The link between shoulder and elbow of a 50 kg robot; 60 a year.

Datum: shoulder axis (y), z toward the elbow, x to the rear, y = 0 in the forearm's plane.
- Shoulder reducer's output: face at y = 112, 230 mm diameter, twelve M16 on 140 mm, 12 mm clocking pin at radius 98 on the +x side.
- Elbow reducer's output: z = 870, face at y = 125, 185 mm diameter, twelve M12 on 140 mm, 12 mm pin at radius 80 on the +x side.
- Peak moment at the shoulder: 7.0 kN m, from a load hanging in the plane y = 0.
- Seven leads, 10 mm at most, enter and leave on the two axes from the far side and lie protected between them.
- A bar inside carries the leads' clip. It lies on two bosses at z = 350, y = 156, and two M6 screws 90 mm apart hold it from the near side.
- Shoulder stops: a striker at radius 182, 25° forward of z, reaching in to y = 65, meets pins with 8 mm elastomer sleeves at y = 74. The shoulder turns at up to 178° a second, with the 50 kg as far as 2.09 m out.
- Elbow stops: a striker at z = 730, reaching in to y = 90, takes 26 kN at y = 103.
- Coolant mist. Users need places for brackets.

The load hangs beside the link, so it twists the arm as well as bending it. A hollow box answers both, and it houses the leads. I cast it in ductile iron round one core, with 12 mm walls. The same section in aluminium would bend more than twice as far.

Between the hubs the box is about 230 mm deep. Even the full 7.0 kN m stresses it below 25 MPa, so stiffness sets the size.

Each hub has a 25 mm floor with a 4 mm recess that centres on the reducer's output. The screws go in from the far side through a 172 mm opening, which clears M16 heads on the 140 mm circle. A lid with six M6 screws closes it. The openings also carry the core's prints.

Both strikers are cast on. The elbow's is 36 mm thick, 38 mm at its root, and stands 25 mm out to its load: 26 kN × 25 mm gives about 120 MPa at its root.

Behind both strikers a 12 mm wall would be too weak, for it would bend like a plate round their roots. The elbow's 26 kN would put about 260 MPa in it, which is the yield of a common ductile iron. At the shoulder, the drive's peak alone presses with 7.0 kN m / 182 mm = 38 kN and would give over 300 MPa. So the wall grows inward to about 25 mm within 80 mm of each striker's axis. Its stress falls with the square of its thickness, though the load's lever to the middle of the wall grows from 31 to 38 mm, which leaves about 73 MPa at the elbow.

A run into the shoulder's stop at full speed is far worse: the 50 kg carry 1.05 kJ, which over the sleeve's 8 mm makes 130 kN, and the arm's own mass about doubles that. Such a blow could break even the thicker wall. I therefore ask the designer of the shoulder's stops for crash elements of 60 kN over 45 mm in place of the sleeves. They are about 60 mm long, so their seats must stand some 50 mm further round the arc for the arm to keep its travel. They take 2.7 kJ, which covers the 2.1 kJ of load and arm, and the wall then stays below 200 MPa. The drive must cut out at the impact, for its 38 kN over 45 mm would add 1.7 kJ.

Cast pads are there for the users' brackets. A user who drilled them might hit the leads, so the two large pads on the front and the two on the far side have two M8 threads each, 15 mm deep and 50 mm apart along z. The iron there is more than 20 mm thick.

The part in FreeCAD (millimetres):

```python
"""Lower arm."""

import math
import FreeCAD as App
import Part
from FreeCAD import Vector

X, Y, Z = Vector(1, 0, 0), Vector(0, 1, 0), Vector(0, 0, 1)
SIDES = (-1, 1)  # near, far
PITCH = {3: 0.5, 4: 0.7, 5: 0.8, 6: 1, 8: 1.25, 10: 1.5, 12: 1.75, 16: 2, 20: 2.5}
TAP_DRILL = {3: 2.5, 4: 3.3, 5: 4.2, 6: 5, 8: 6.8, 10: 8.5, 12: 10.2, 16: 14, 20: 17.5}
CLEAR = {3: 3.4, 4: 4.5, 5: 5.5, 6: 6.6, 8: 9, 10: 11, 12: 13.5, 16: 17.5, 20: 22}
GAUGE_D, GAUGE_DEEP = 6, 7  # mastering holes, a pair across each arm joint: a gauge with two pins enters both at zero
STOCK, DRAFT = 3, 1.2  # on the machined faces of castings, and degrees on their walls; those that cores form are drawn without it
PILOT = 0.1
EDGE_BREAK = 0.3  # on cut edges that a hand meets; on sheet, bar and castings too large to tumble it is brushed by hand, which the programs leave out
LOWER_ARM = 870
TWELVE = tuple(range(15, 360, 30))
L_RV = dict(out_d=230, out_z=57, out_pcd=140, out_angles=TWELVE, out_screw=16, dowel=(12, 98))
U_RV = dict(out_d=185, out_z=40, out_pcd=140, out_angles=TWELVE, out_screw=12, dowel=(12, 80))
DISC_Y = 55
L_LUG_R = 182
L_LUG_D = 56
L_LUG_ANGLE = 25
ARM_PARTING, ARM_WALL = 172, 12
ARM_POWER = 4.5  # of the arm's outline: 2 an ellipse, 3 full, 6 nearly square
ARM_ROWS = [(z, -h, h, y0, y1) for z, h, y0, y1 in
            [(-150, 150, 116, 214), (10, 150, 116, 214), (140, 142, 119, 220), (290, 126, 124, 242), (520, 117, 128, 244), (700, 113, 128, 236),
             (860, 117, 129, 214), (987, 117, 129, 214)]]
U_CASE_Y = 85
HUBS = [(0, DISC_Y + L_RV["out_z"], L_RV), (LOWER_ARM, U_CASE_Y + U_RV["out_z"], U_RV)]  # height, seat, reducer
HUB_PILOT, HUB_FLOOR, HUB_RIM, HUB_OPENING, HUB_FAR = 4, 25, 13, 172, 220
LID_D = 212
LID_PCD = 194
BAR_Y = 156
LID_ANGLES = tuple(range(30, 360, 60))
U_LUG_R = 140
U_LUG_D = 36


def ring(centre, pcd, angles):
    """Points on a pitch circle about Y."""
    return [centre + (X * math.cos(math.radians(a)) + Z * math.sin(math.radians(a))) * (pcd / 2) for a in angles]


def leaning(radius, angle):
    """A point about a shoulder or elbow axis, leaning forward from upright."""
    return Vector(-radius * math.sin(math.radians(angle)), 0, radius * math.cos(math.radians(angle)))


def outline(at, u, v, points):
    """A wire through corners (u, v, size). A size rounds the corner."""
    places = [at + u * p[0] + v * p[1] for p in points]
    bends = []
    for before, corner, after, p in zip([places[-1]] + places, places, places[1:] + places[:1], points):
        if len(p) < 3:
            bends.append((corner, None, corner))
            continue
        size = p[2]
        a, b = (before - corner).normalize(), (after - corner).normalize()
        half = a.getAngle(b) / 2
        reach = size / math.tan(half)
        middle = corner + (a + b).normalize() * (size * (1 / math.sin(half) - 1))
        bends.append((corner + a * reach, middle, corner + b * reach))
    edges = []
    for (start, middle, end), (following, _, _) in zip(bends, bends[1:] + bends[:1]):
        if middle is not None:
            edges.append(Part.Arc(start, middle, end).toShape())
        if (following - end).Length > 1e-6:
            edges.append(Part.LineSegment(end, following).toShape())
    return Part.Wire(edges)


def oblong(y, u0, u1, v0, v1, radius):
    return outline(Y * y, X, Z, [(u0, v0, radius), (u1, v0, radius), (u1, v1, radius), (u0, v1, radius)])


def turned(points, at, way):
    """Revolves (radius, height) corners about an axis."""
    u = Y if abs(way.x) > 0.9 else X
    return Part.Face(outline(at, u, way, points)).revolve(at, way, 360)


def lump(u0, u1, v0, v1, corner, below, above, radius):
    """A block of a casting that leans in both ways from its plan on the parting. The edges of its ends are rounded."""
    halves = []
    for side, length in zip(SIDES, (below, above)):
        end = ARM_PARTING + side * length
        lean = length * math.tan(math.radians(DRAFT))
        half = Part.makeLoft([oblong(ARM_PARTING, u0, u1, v0, v1, corner),
                              oblong(end, u0 + lean, u1 - lean, v0 + lean, v1 - lean, corner - lean)], True, True)
        edges = [e for e in half.Edges if abs(e.CenterOfMass.y - end) < 0.01]
        halves.append(half.makeFillet(radius, edges))
    return halves[0].fuse(halves[1])


def bore(solid, at, way, d, depth, above=0, lead=0):
    """A bore into the face whose outward normal is way. above: stock over that face; lead: chamfer at its mouth."""
    points = at if isinstance(at, list) else [at]
    solid = solid.cut([Part.makeCylinder(d / 2, depth + above, p - way * depth, way) for p in points])
    if lead:
        solid = solid.cut([Part.makeCone(d / 2, d / 2 + lead, lead, p - way * lead, way) for p in points])
    return solid


def fitted(solid, at, way, d, depth, lead=0.5):
    """A seat that is reamed or finish bored."""
    return bore(solid, at, way, d, depth, lead=lead)


def tapped(solid, at, way, d, depth):
    """A blind thread, drilled two pitches deeper."""
    solid = bore(solid, at, way, d, depth)
    return bore(solid, at, way, TAP_DRILL[d], depth + 2 * PITCH[d])


def pin_seat(solid, at, way, d):
    """For the pressed shank of a diamond pin."""
    return fitted(solid, at, way, d, d)


def gauge_hole(solid, at, way):
    return bore(solid, at, way, GAUGE_D, GAUGE_DEEP, above=2)


def spline(points, first, last):
    """A smooth cubic through points at even parameters, with the given derivatives at its ends."""
    n = len(points) - 1
    factors, parts = [0.0], [first]
    for i in range(1, n):
        factor = 1 / (4 - factors[-1])
        parts.append(((points[i + 1] - points[i - 1]) * 3 - parts[-1]) * factor)
        factors.append(factor)
    slopes = [last]
    for factor, part in zip(factors[::-1], parts[::-1]):
        slopes = [part - slopes[0] * factor] + slopes
    thirds = [s * (1 / 3) for s in slopes]
    poles = [points[0], points[0] + thirds[0]]
    poles += [(points[i] - thirds[i]) * 2 - points[i - 1] - thirds[i - 1] for i in range(1, n)]
    poles += [points[n] - thirds[n], points[n]]
    curve = Part.BSplineCurve()
    curve.buildFromPolesMultsKnots(poles, [4] + [1] * (n - 1) + [4], [float(k) for k in range(n + 1)], False, 3)
    return curve.toShape()


def section(z, x0, x1, y0, y1, slope):
    """The outline across Z at z: x0 to x1 wide at the parting, y0 to y1 deep.
    Both halves lean in from the parting by slope, the draft."""
    x, half, edges = (x0 + x1) / 2, (x1 - x0) / 2, []
    for high in (y1 - ARM_PARTING, y0 - ARM_PARTING):
        lean = min(slope * abs(high), 0.6 * half)
        turns = [k * math.pi / 400 for k in range(401)]
        rise = [abs(math.sin(t)) ** (2 / ARM_POWER) if 0 < k < 400 else 0 for k, t in enumerate(turns)]
        fine = [Vector(x + (half - lean * r) * math.copysign(abs(math.cos(t)) ** (2 / ARM_POWER), math.cos(t)), ARM_PARTING + high * r, z)
                for t, r in zip(turns, rise)]
        run = [0]
        for a, b in zip(fine, fine[1:]):
            run.append(run[-1] + (b - a).Length)
        points = [fine[0]]
        for k in range(1, 12):
            s = run[-1] * k / 12
            i = max(j for j in range(400) if run[j] <= s)
            points.append(fine[i] + (fine[i + 1] - fine[i]) * ((s - run[i]) / (run[i + 1] - run[i])))
        points.append(fine[-1])
        first, last = [Vector(-lean, way * high, 0).normalize() * (run[-1] / 12) for way in (1, -1)]
        edges.append(spline(points, first, last))
    return Part.Wire(edges)


def rounded(row, depth):
    """Rows that close the end row over depth: a barrel, which narrows at its tip, for draft."""
    z, x0, x1, y0, y1 = row
    x, out = (x0 + x1) / 2, []
    for f in (0.12, 0.2, 0.3, 0.4, 0.5, 0.6, 0.7, 0.8, 0.87, 0.93, 0.97, 0.99, 1):
        fy = 1 - (1 - f) ** 4 * 1.3
        out.append((z + depth * (1 - math.sqrt(1 - f * f)), x + (x0 - x) * f, x + (x1 - x) * f,
                    ARM_PARTING + (y0 - ARM_PARTING) * fy, ARM_PARTING + (y1 - ARM_PARTING) * fy))
    return out


def even(rows):
    """Rows at even steps, on curves that pass through the given ones and never overshoot them: a loft through uneven sections bulges."""
    steps = [math.hypot(b[0] - a[0], max(abs(v - u) for u, v in zip(a[1:], b[1:]))) for a, b in zip(rows, rows[1:])]
    rates = [[(v - u) / h for u, v in zip(a, b)] for a, b, h in zip(rows, rows[1:], steps)]
    slopes = [rates[0], *([2 * p * q / (p + q) if p * q > 0 else 0 for p, q in zip(a, b)] for a, b in zip(rates, rates[1:])), rates[-1]]
    out, count = [], min(max(round(sum(steps) / 15), 20), 40)
    for i in range(count):
        s, k = i * sum(steps) / (count - 1), 0
        while k < len(steps) - 1 and s > steps[k]:
            s, k = s - steps[k], k + 1
        t, h = s / steps[k], steps[k]
        out.append([(1 + 2 * t) * (1 - t) ** 2 * a + t * (1 - t) ** 2 * h * p + t * t * (3 - 2 * t) * b + t * t * (t - 1) * h * q
                    for a, b, p, q in zip(rows[k], rows[k + 1], slopes[k], slopes[k + 1])])
    return out


def laid(rows, wall, start, end):
    if wall:
        def slope(k, i):
            a, b = rows[max(k - 1, 0)], rows[min(k + 1, len(rows) - 1)]
            return (b[i] - a[i]) / (b[0] - a[0])

        rows = [(r[0], *(r[i] + wall * math.hypot(1, slope(k, i)) * (1 if i % 2 else -1) for i in range(1, 5))) for k, r in enumerate(rows)]
    for way, depth in ((1, start), (-1, end)):
        first, rest = (rows[0], rows[1:]) if way > 0 else (rows[-1], rows[-2::-1])
        first = (first[0] + way * wall, *first[1:])
        rows = (rounded(first, way * max(depth - wall, 1)) + rest)[::way]
    return even(rows)


def body(rows, wall=0.0, start=150, end=117, draft=1.5):
    """A smooth solid along Z through rows (z, x0, x1, y0, y1).
    start, end: the depth over which that end closes inside the first or last z.
    With wall: the room inside."""
    rows = laid(rows, wall, start, end)
    near = [(rows[max(k - 1, 0)], rows[min(k + 1, len(rows) - 1)]) for k in range(len(rows))]
    steep = [min(math.hypot(1, max(abs(b[1] - a[1]), abs(b[2] - a[2])) / (b[0] - a[0])), 4) for a, b in near]
    return Part.makeLoft([section(*r, math.tan(math.radians(draft)) * s) for r, s in zip(rows, steep)], True, False, False, 8)


ARM_LUGS = [leaning(L_LUG_R, L_LUG_ANGLE) + Y * (DISC_Y + 10), Vector(0, U_CASE_Y + 5, LOWER_ARM - U_LUG_R)]  # the first meets the stop pins, the second the crash elements
FRONT_BOSS, FRONT_PADS = Vector(-119, ARM_PARTING, 770), [Vector(-141, 234, 262), Vector(-127, 236, 705)]  # for the user's brackets
FRONT_PAD_W = 40
FAR_PADS = [Vector(-45, 252, z) for z in (260, 690)]
PAD_TAPS = [Z * (s * 25) for s in SIDES]  # the user's M8 threads, from the middle of each pad
# Behind each striker the near wall is about 25 thick, up to these y; the bar for the leads passes over the first on its way in
STRIKER_WALL_R, STRIKER_WALLS = 80, (146, 153)
OPEN_RIM = 360, 265  # degrees over which each hub's far rim stands clear of the arm's body
PAD_SCREWS = [Vector(s * 45, 122, 350) for s in SIDES]


def lower_arm_skin():
    added = []
    for z, seat, reducer in HUBS:
        near = reducer["out_d"] / 2 + HUB_RIM
        added.append(turned([(0, seat - HUB_PILOT), (near, seat - HUB_PILOT, 3), (near + 2, ARM_PARTING - 8), (0, ARM_PARTING - 8)], Z * z, Y))
        added.append(turned([(0, ARM_PARTING - 10), (LID_D / 2 + 2.5, ARM_PARTING - 10), (LID_D / 2 + 1, HUB_FAR + STOCK), (0, HUB_FAR + STOCK)],
                            Z * z, Y))
    for lug, d, flare in zip(ARM_LUGS, (L_LUG_D, U_LUG_D), (5, 1.5)):
        added.append(turned([(0, 0), (d / 2, 0, 4), (d / 2 + flare, 140 - lug.y), (0, 140 - lug.y)], lug, Y))
    added.append(turned([(0, -1), (22, 0, 3), (25, 18), (0, 18)], FRONT_BOSS, X))
    for pad in FRONT_PADS:
        added.append(lump(pad.x, pad.x + FRONT_PAD_W, pad.z - 45, pad.z + 45, 8, 10, pad.y - ARM_PARTING, 5))
    for seat in PAD_SCREWS:
        added.append(turned([(0, 0), (12, 0, 2), (14, 14), (0, 14)], seat, Y))
    added.append(turned([(0, 123), (62, 123, 2), (66, 138), (0, 138)], Z * 455, Y))  # round pad on the near face
    for pad in FAR_PADS:  # for the user's fittings on the far face
        added.append(turned([(0, -27), (44, -27), (40, 0, 4), (0, 0)], pad, Y))
    skin = body(ARM_ROWS)
    for piece in added:
        skin = skin.fuse(piece)
    return skin.removeSplitter()


def lower_arm_room():
    room = body(ARM_ROWS, ARM_WALL)
    for lug, y in zip(ARM_LUGS, STRIKER_WALLS):
        room = room.cut(turned([(0, 100), (STRIKER_WALL_R + y - 100, 100), (STRIKER_WALL_R, y), (0, y)], Vector(lug.x, 0, lug.z), Y))
    for z, seat, reducer in HUBS:
        floor = seat + HUB_FLOOR + STOCK
        room = room.cut(turned([(0, 100), (reducer["out_d"] / 2 + 4, 100), (HUB_OPENING / 2 + 4, floor), (0, floor)], Z * z, Y))
        room = room.cut(turned([(0, HUB_FAR - 20), (LID_D / 2 - 2, HUB_FAR - 20), (LID_D / 2 + 4, 250), (0, 250)], Z * z, Y))
        room = room.fuse(Part.makeCylinder(HUB_OPENING / 2, HUB_FAR + STOCK - floor, Vector(0, floor, z), Y))
    for seat in PAD_SCREWS:
        room = room.cut(turned([(0, 0), (11, 0), (9, BAR_Y - seat.y), (0, BAR_Y - seat.y)], seat, Y))
    return room.removeSplitter()


arm = lower_arm_skin().cut(lower_arm_room())
for z, seat, reducer in HUBS:
    arm = fitted(arm, Vector(0, seat - HUB_PILOT, z), -Y, reducer["out_d"] + PILOT, HUB_PILOT, lead=1)
    dowel_d, dowel_r = reducer["dowel"]
    arm = pin_seat(arm, Vector(dowel_r, seat, z), -Y, dowel_d)
    floor = Vector(0, seat + HUB_FLOOR, z)
    arm = bore(arm, floor, Y, HUB_OPENING - 2, 0, STOCK)
    arm = bore(arm, ring(floor, reducer["out_pcd"], reducer["out_angles"]), Y, CLEAR[reducer["out_screw"]], HUB_FLOOR)
    arm = bore(arm, Vector(0, HUB_FAR, z), Y, LID_D + 6, 0, STOCK + 12)
    arm = tapped(arm, ring(Vector(0, HUB_FAR, z), LID_PCD, LID_ANGLES), Y, 6, 12)
arm = bore(arm, PAD_SCREWS, -Y, CLEAR[6], BAR_Y - PAD_SCREWS[0].y)
arm = tapped(arm, [Vector(pad.x, (ARM_PARTING + pad.y) / 2, pad.z) + tap for pad in FRONT_PADS for tap in PAD_TAPS], -X, 8, 16)  # 15 in the iron, for the draft takes the rest
arm = tapped(arm, [pad + tap for pad in FAR_PADS for tap in PAD_TAPS], Y, 8, 15)
arm = gauge_hole(arm, Vector(ARM_ROWS[1][1], ARM_PARTING, 0), -X)
arm = gauge_hole(arm, Vector(ARM_ROWS[-1][2], ARM_PARTING, LOWER_ARM), X)
for (z, _, _), arc in zip(HUBS, OPEN_RIM):  # the rims round the lids are broken
    centre, rim = Vector(0, HUB_FAR, z), LID_D / 2 + 1
    start = leaning(1, arc / 2)
    corner = [(rim - EDGE_BREAK, 0), (rim + EDGE_BREAK, -2 * EDGE_BREAK), (rim + EDGE_BREAK, 0)]
    arm = arm.cut(Part.Face(outline(centre, start, Y, corner)).revolve(centre, Y, arc))

result = arm.removeSplitter()
Part.show(result)
```
